- Covers the aluminium arm that carries the right side of a swinging roof, outdoors in sun and rain.
- Datum: the pivot axis, at the arm plate's outer face. Positions are (behind, above) in mm, roof shut.
- Arm plate corners: (-254, -21), (61, -21), (199, 294), (125, 372), (-100, 372). Round the pivot a tongue 70 mm wide reaches 30 mm below it. From 262 mm up the plate leans in 3 degrees, flat on the roof. Screw heads stand 3.3 mm proud.
- A hub disc, 62 mm across and 10 mm thick, sits on the pivot against the plate's inner face. The fixed body's side lies 38.8 mm inboard, and its screw heads 35.8.
- Four bent lugs with M4 threads, 18.8 mm inboard, on the plate's edges near (-243, -35), (-97, -35), (-182, 203) and (183, 221). Their faces lean in 2 degrees going outboard.
- The roof's side wall begins 259 mm above the pivot, 4.8 mm inboard, and leans in 3 degrees.
- The roof swings back 118 degrees. A fixed leg ends 63 mm below the pivot; its top runs from -287 to -83 and falls away steeply behind. Keep 25 mm for fingers.
- The left cover is this one's mirror image. Behind that one a 4 mm cable runs straight up from the pivot, and goes in through the arm plate some 65 mm above it.
- People will lean on it.
- 1,000 a year.

Sun and rain point to ASA. The close step over the roof and the inside ribs point to injection moulding.

The cover is a five-sided shell, 39 mm deep with 3 mm walls. Its skirt drafts 2 degrees, which releases it from the mould and lies flat on the lugs. The lower edge is 35 mm below the pivot, so 28 mm stays open above the leg, and 26 under the two screw heads. As the roof swings, the rear lower corner passes the leg by at least 26 mm. Where the shell meets the roof, its skirt is cut back with 1.2 to 1.4 mm of clearance.

Under the hub disc a 3 mm skirt would have only 0.2 mm to spare, less than a moulding of this size holds. So the skirt is thinned there from inside to 2 mm, which leaves 1.2 mm. The hollow is 30 mm wide and runs right out to the open edge, widening a little, so that the mould's core still draws.

The flat face stands 6.7 mm off the arm plate, clear of the 3.3 mm screw heads. A hand would push it in, so four ribs reach down to the plate, 50, 130, 230 and 303 mm above the pivot. They are 1.5 mm at the tip, the top one 1.4, and about 1.7 at the root, under 60% of the wall, to limit sink marks outside.

The middle two alone would leave 165 and 150 mm of face free below and above them, and someone leaning there with 200 N would bend it in by some 5 mm. With four, the tallest free bay is 100 mm. The bend goes with the square of that height, so it is some 2 mm: 5 x (100/165)² = 1.8. The top rib is 8.8 mm deep, to reach the leaning plate. The lowest has a gap 12 mm wide straight above the pivot, for the left cover's cable.

Four 4.5 mm holes are drilled through the skirt, so no screw shows on the face.

CAD program (build123d, mm):

```python
"""Ear cover right; the ear is the roof's arm. X runs outboard, Y to the rear and Z up, and the brief's datum lies at (468.76, 63, 685)."""

import math
from functools import cache
from build123d import *

PLATE = 4.76
LEG_TOP = 622
FINGER_GAP = 28  # between the shut ear and the leg's top; ISO 13854 asks 25
RIM_Z = 944
ROOF_X = 464
ROOF_LEAN = (3, 27, 4)
EAR_Z = LEG_TOP + FINGER_GAP
EAR = [(-212, EAR_Z), (133, EAR_Z), (276, 976), (191, 1065), (-49, 1065)]
EAR_INNER, EAR_OUTER, EAR_WALL, EAR_EDGE, EAR_DRAFT, EAR_SCREW_X = 439.5, 478.5, 3, 5, 2, 450
EAR_TABS = [(0, 32), (0, 178), (4, 190), (1, 280)]  # edge of the ear, and distance along it; the last holds the rear edge
EAR_RIBS = [(735, -140, 57, 0, 1.5), (735, 69, 149, 0, 1.5), (815, -110, 185, 0, 1.5), (915, -70, 228, 0, 1.5),
            (988, -42, 240, 2.1, 1.4)]  # z, from y, to y, how far the plate leans in there, thickness at the tip; the lowest leaves a gap for the left cover's cable
EAR_RELIEF = (63, 15, 1)  # in the skirt under the hub disc: y, half its width, depth
TOP = (Align.CENTER, Align.CENTER, Align.MAX)
SIDES = (1, -1)  # right, left


def tan(degrees):
    return math.tan(math.radians(degrees))


def toward(a, b, distance):
    """The point so far from a on the way to b."""
    return tuple(u + (v - u) * distance / math.dist(a, b) for u, v in zip(a, b))


def outline(points, radius=0):
    """A polygon; radius rounds all corners, or is a list with one for each."""
    turn = sum(a[0] * b[1] - a[1] * b[0] for a, b in zip(points, [*points[1:], points[0]]))
    with BuildSketch() as sketch:
        Polygon(*(points if turn > 0 else points[::-1]), align=None)
        for point, r in zip(points, radius if isinstance(radius, list) else [radius] * len(points)):
            if r:
                fillet(sketch.vertices().sort_by_distance(point)[0], r)
    return sketch.sketch


def holes(places, d, depth=12, over=0.5):
    with Locations(*[place * Pos(0, 0, over) for place in places]):
        Cylinder(d / 2, depth + over, align=TOP, mode=Mode.SUBTRACT)


def block(low, high, mode=Mode.ADD):
    with Locations(low):
        Box(*(b - a for a, b in zip(low, high)), align=Align.MIN, mode=mode)


def facet(point, normal):
    """A face as point and outward normal, and its twin on the left."""
    return [(Vector(s * point[0], *point[1:]), Vector(s * normal[0], *normal[1:]).normalized()) for s in (SIDES if normal[0] else (1,))]


def faceted(facets, radius, z0, z1, inset=0, edge=0):
    """The solid inside the facets, its edges rounded by radius, from z0 to z1; inset moves its skin in, edge rounds its top rim."""
    with BuildPart() as solid:
        block((-800, -800, z0 - radius - 5), (800, 800, z1 + radius + 5))
        for point, normal in facets:
            split(bisect_by=Plane(point - normal * radius, z_dir=normal), keep=Keep.BOTTOM)
        offset(amount=radius - inset, kind=Kind.ARC)
        block((-800, -800, z0), (800, 800, z1 - (inset if edge else 0)), Mode.INTERSECT)
        if edge:
            fillet(solid.edges().group_by(Axis.Z)[-1], edge - inset)
    return solid.part


EAR_EDGES = list(zip(EAR, [*EAR[1:], EAR[0]]))
EAR_FACETS = [(Vector(EAR_INNER, *a), (Vector(0, b[1] - a[1], a[0] - b[0]).normalized() + Vector(tan(EAR_DRAFT), 0, 0)).normalized()) for a, b in EAR_EDGES]
EAR_FACETS += facet((EAR_OUTER, 0, 0), (1, 0, 0))[:1]


def ear_tab(edge, distance, s=1):
    """On the outside of the ear cover's skirt."""
    corner, normal = EAR_FACETS[edge]
    on_rim = Vector(EAR_INNER, *toward(*EAR_EDGES[edge], distance))
    rise = Vector(1, 0, 0) - normal * normal.X
    p = on_rim + rise * ((EAR_SCREW_X - EAR_INNER) / rise.X)
    return Plane((s * p.X, p.Y, p.Z), z_dir=(s * normal.X, normal.Y, normal.Z)).location


CLEARANCE = {3: 3.4, 4: 4.5, 5: 5.5, 6: 6.6, 8: 9}


def ear_form(inset=0):
    return faceted(EAR_FACETS, EAR_EDGE, EAR[0][1] - 40, EAR[3][1] + 40, inset)


def ear_step():
    """Where the cover steps over the roof's side."""
    notch = [(EAR_INNER - 5, RIM_Z - 5), (ROOF_X + 1.5, RIM_Z - 2), (ROOF_X + 1.5 - 160 * tan(ROOF_LEAN[0]), RIM_Z + 160), (EAR_INNER - 5, RIM_Z + 160)]
    with BuildPart() as step:
        extrude(Plane.XZ * outline(notch, [0, 1.5, 0, 0]), amount=400, both=True)
    return step.part


def ear_relief():
    """Room for the hub disc inside the lower skirt; it widens toward the open edge, so that the core draws."""
    y, half, depth = EAR_RELIEF
    with BuildPart() as relief:
        add(Pos(0, 0, -depth) * ear_form(EAR_WALL))
        sides = [(EAR_INNER - 1, y - half - 1), (ROOF_X + PLATE, y - half), (ROOF_X + PLATE, y + half), (EAR_INNER - 1, y + half + 1)]
        extrude(Plane.XY.offset(EAR_Z) * outline(sides), amount=10, both=True, mode=Mode.INTERSECT)
    return relief.part


@cache
def ear_moulding():
    with BuildPart() as cover:
        add(ear_form())
        add(ear_form(EAR_WALL), mode=Mode.SUBTRACT)
        split(bisect_by=Plane.YZ.offset(EAR_INNER), keep=Keep.TOP)
        add(ear_step(), mode=Mode.SUBTRACT)
        add(ear_relief(), mode=Mode.SUBTRACT)
        for z, y0, y1, lean, tip in EAR_RIBS:
            with BuildSketch(Plane.YZ.offset(ROOF_X + PLATE - lean)):
                with Locations(((y0 + y1) / 2, z)):
                    Rectangle(y1 - y0, tip)
            extrude(amount=EAR_OUTER - ROOF_X - PLATE + lean - 1, taper=-1)
            fillet([e for e in cover.edges() if abs(e.center().X - EAR_OUTER + EAR_WALL) < 0.01 and abs(e.center().Z - z) < 1 and y0 - 1 < e.center().Y < y1 + 1], 0.7)
    return cover.part


with BuildPart() as cover:
    add(ear_moulding())
    holes([ear_tab(*tab) for tab in EAR_TABS], CLEARANCE[4], 5)

result = cover.part
```
